Output and rotor shaft, in one, of a direct-drive servo motor. Distances run from the mounting face, + forward, - into the motor.

- Coupling: bore 12, to +30, with a 4 x 4 x 20 key and an M5 screw in the end.
- Lip seal for 15 mm: from +0.5 to -2.5.
- Flange's boss round the seal, which stands still: 28 across with a 21 mm mouth, to +2.
- Front bearing 6002 (bore 15): -5 to -14, fixed on the shaft both ways. A 1 mm circlip with a 14.3 mm groove fits in front.
- Rotor core: bore 18, 64 long, front end at -24, pressed on from behind.
- Rear bearing 6002: -99.5 to -108.5.
- Sensor magnet, 6 x 2.5: rear face at -115.2. Steel round its rim weakens the field.
- Load: 300 N radial at +15, torque 4 N m at peak, 3,000 rpm.
- 3,000 a year.

Diameters rise from both ends toward a 20 mm collar, so everything slides on without crossing a larger seat. The collar runs from -14 to -24: its front stops the bearing, its back stops the core. Bearing journals are 15.005 mm and the core's seat 18.03 mm, both press fits.

The 12 mm end is fixed by the coupling. At its step, at +3, the radial load bends it with 300 x 12 = 3,600 N mm, or 21 MPa. Heat-treated 42CrMo4 has ample reserve there. The key presses on the hub with 4 / 0.006 = 667 N over 16 x 1.5 mm, or 28 MPa.

The step stands 1 mm in front of the flange's boss. With the step at +1.5, 0.5 mm behind the boss's front, a hub wider than 21 mm that the M5 screw draws home would rub on the boss before it reached the step. At +3 it has 1 mm of air, and the load's lever is shorter too.

The sensor magnet sits in a recess only 0.8 mm deep. That centres it and leaves most of its rim free of steel.

The shaft is turned between collet and centre, and the keyway is milled, 2.5 mm deep. The bearing seats are ground in one holding, with the 12 mm end in the collet and the centre at the rear, so that both run on one axis. The flat recess alone would give that centre no hold, so its floor has a 60 degree centre hole, 3.3 mm across its mouth. The centre is 4.2 mm thick where it enters the recess, which is 6.1 mm wide, and the magnet stands on the floor round the hole.

The model, in build123d:

```python
"""C rotor shaft."""

import math
from dataclasses import dataclass
from build123d import *

PITCH = {2.5: 0.45, 3: 0.5, 4: 0.7, 5: 0.8, 12: 1, 16: 0.75}
DRILL_POINT, MOUTH = 140, 0.3


@dataclass
class Holes:
    """Like holes that go into a face. depth is that of the thread or the full diameter; head is a counterbore, and edge the chamfer of its mouth."""
    face: Plane
    at: list
    d: float
    depth: float
    kind: str = "drilled"
    through: bool = False
    head: tuple = None
    edge: float = 0

    @property
    def core(self):
        return self.d - PITCH[self.d] if self.kind == "tapped" else self.d

    @property
    def drilled_depth(self):
        return self.depth + (2 * PITCH[self.d] if self.kind == "tapped" and not self.through else 0)


def front(z):
    return Plane.XY.offset(z)


BEARINGS = {"608": (8, 22, 7, 12.5), "6000": (10, 26, 8, 15.1), "6001": (12, 28, 8, 17.1), "6002": (15, 32, 9, 20.4)}  # bore, outside, width, inner ring
JOURNAL_GRIP = 0.005
JOURNAL = {bore: bore + JOURNAL_GRIP for bore, *_ in BEARINGS.values()}
SHAFT_CLIPS = {8: (7.6, 0.8, 1.5), 10: (9.6, 1, 1.3), 12: (11.5, 1, 1.8), 15: (14.3, 1, 2.2)}  # DIN 471: groove, thickness, width
STOCK = 0.5
PRESS = 0.03
SHEET = 0.5
INSULATOR_T = 1
KEYWAY_DEPTH, KEY_GRIP = {3: 1.8, 4: 2.5}, 0.02  # DIN 6885, P9


def shaft_groove(d, z):
    """Rows, going down, of the groove for a circlip that stands on z, above a journal."""
    groove, thick, _ = SHAFT_CLIPS[d]
    return [(d, z + thick + 0.1), (groove, z + thick + 0.1), (groove, z), (JOURNAL[d], z)]


@dataclass
class Brushless:
    """The active parts of a brushless motor; top is the z of the stack's front face."""
    outside: float
    bore: float
    yoke: float
    teeth: int
    tooth: float
    sheets: int
    top: float
    coil: tuple  # (radius, half width) at its inner and outer end
    poles: int
    core: float
    seat: float
    rings: int

    @property
    def length(self):
        return self.sheets * SHEET

    @property
    def rotor(self):
        return self.bore - 2 * AIR_GAP

    @property
    def neck(self):
        """The housing's bore in front of the shoulder that the stack stands on."""
        return self.outside - 2 * STATOR_SHOULDER

    @property
    def magnets_z(self):
        return self.top - self.rings * MAGNET_RING_L

    @property
    def collar(self):
        """Diameter and z of the shaft's collar, which the core is pressed up to."""
        return self.seat + 2, self.top + CORE_LIP + CORE_FLANGE

    @property
    def lead_ring(self):
        """Radius of the ring that joins the coils, and the z of its back from the stack's rear face."""
        return (self.coil[0][0] + self.coil[1][0]) / 2, -(self.coil[1][1] - self.tooth / 2 + INSULATOR_T + 1)


AIR_GAP = 0.5
STATOR_SHOULDER = 0.5
MAGNET_RING_L, CORE_LIP, CORE_FLANGE = 20, 1.5, 2.5
SENSOR_GAP = 2.8
SENSOR_MAGNET, MAGNET_SUNK = (6, 2.5), 0.8  # the seat only centres the magnet, since steel round it shunts its field


def sensor_end(d, encoder_z):
    """Last rows of a rotor shaft: the recess for the sensor magnet"""
    end, seat = encoder_z + SENSOR_GAP + SENSOR_MAGNET[1] - MAGNET_SUNK, SENSOR_MAGNET[0] + 0.1
    return [(d, end, 0.3), (seat, end), (seat, end + MAGNET_SUNK), (0, end + MAGNET_SUNK)]


def core_seat(m, bearing_z, grip):
    """Rows of a rotor shaft's collar and the seat behind it"""
    return [(m.collar[0], bearing_z, 0.3), (*m.collar, 0.2), (m.seat + grip, m.collar[1])]


C_MOTOR = Brushless(66, 38, 4, 12, 5, 120, -28, ((21, 5.4), (27.5, 7)), 8, 31, 18, 3)
C_SHAFT_L = 30
C_BEARINGS, C_ENCODER_Z = (-14, -108.5), -118
C_KEY = (4, 20)
C_KEY_Z = 17
# The step at 3 keeps a wide hub 1 mm clear of the flange's boss
C_SHAFT = [(0, C_SHAFT_L), (12, C_SHAFT_L, 0.7), (12, 3), (15, 3, 0.6), *shaft_groove(15, -5), (JOURNAL[15], C_BEARINGS[0]), *core_seat(C_MOTOR, C_BEARINGS[0], PRESS),
           (C_MOTOR.seat + PRESS, C_BEARINGS[1] + 9, 0.4), (JOURNAL[15], C_BEARINGS[1] + 9), *sensor_end(JOURNAL[15], C_ENCODER_Z)]
C_SHAFT_HOLE = Holes(front(C_SHAFT_L), [(0, 0)], 5, 10, "tapped")
C_CENTRE = (3.3, 1.6, 3.5)  # mouth, pilot and depth of the centre hole behind the magnet, for grinding the bearing seats


def broken(rows):
    """(radius, z) points of a turned outline, with its chamfers."""
    points = [Vector(row[0] / 2, row[1]) for row in rows]
    out = []
    for k, (row, p) in enumerate(zip(rows, points)):
        out += [p + (points[n % len(points)] - p).normalized() * row[2] for n in (k - 1, k + 1)] if len(row) > 2 else [p]
    return [(p.X, p.Y) for p in out]


def half_section(rows):
    with BuildSketch(Plane.XZ) as sketch:
        with BuildLine():
            Polyline(*broken(rows), close=True)
        make_face()
    return sketch.sketch


def drill(*patterns):
    """Cuts patterns of holes from the piece being built."""
    for h in patterns:
        if h.head:
            rows = [(h.head[0] + 2 * h.edge, 0), (h.head[0], -h.edge)] if h.edge else [(h.head[0], STOCK)]
            rows += [(h.head[0], -h.head[1]), (h.d, -h.head[1])]
        else:
            rows = [(h.d, 0)] if h.kind == "drilled" else [(h.d + 2 * MOUTH, 0), (h.d, -MOUTH)]
        rows += [(h.d, -h.depth)]
        if h.drilled_depth > h.depth:
            rows += [(h.core, -h.depth), (h.core, -h.drilled_depth)]
        point = 0 if h.through else h.core / 2 / math.tan(math.radians(DRILL_POINT / 2))
        with BuildPart(mode=Mode.PRIVATE) as hole:
            revolve(half_section([(0, rows[0][1]), *rows, (0, -h.drilled_depth - point)]), Axis.Z)
        add([h.face.location * Pos(x, y) * hole.part for x, y in h.at], mode=Mode.SUBTRACT)


def keyway(key, z, shaft_d):
    """Cuts a DIN 6885 keyway on the +x side."""
    with BuildSketch(Plane.YZ.offset(shaft_d / 2 - KEYWAY_DEPTH[key[0]]), mode=Mode.PRIVATE) as slot, Locations((0, z)):
        SlotOverall(key[1] - KEY_GRIP, key[0] - KEY_GRIP, rotation=90)
    extrude(slot.sketch, key[0], mode=Mode.SUBTRACT)


def centre_hole(size, z):
    """Cuts a 60 degree centre hole into a rear face at z."""
    mouth, pilot, depth = size
    cone = (mouth - pilot) / 2 / math.tan(math.radians(30))
    point = pilot / 2 / math.tan(math.radians(DRILL_POINT / 2))
    revolve(half_section([(0, z), (mouth, z), (pilot, z + cone), (pilot, z + depth), (0, z + depth + point)]), Axis.Z, mode=Mode.SUBTRACT)


with BuildPart() as piece:
    revolve(half_section(C_SHAFT), Axis.Z)
    drill(C_SHAFT_HOLE)
    keyway(C_KEY, C_KEY_Z, 12)
    centre_hole(C_CENTRE, C_SHAFT[-1][1])  # in the floor of the magnet's recess

result = piece.part
```
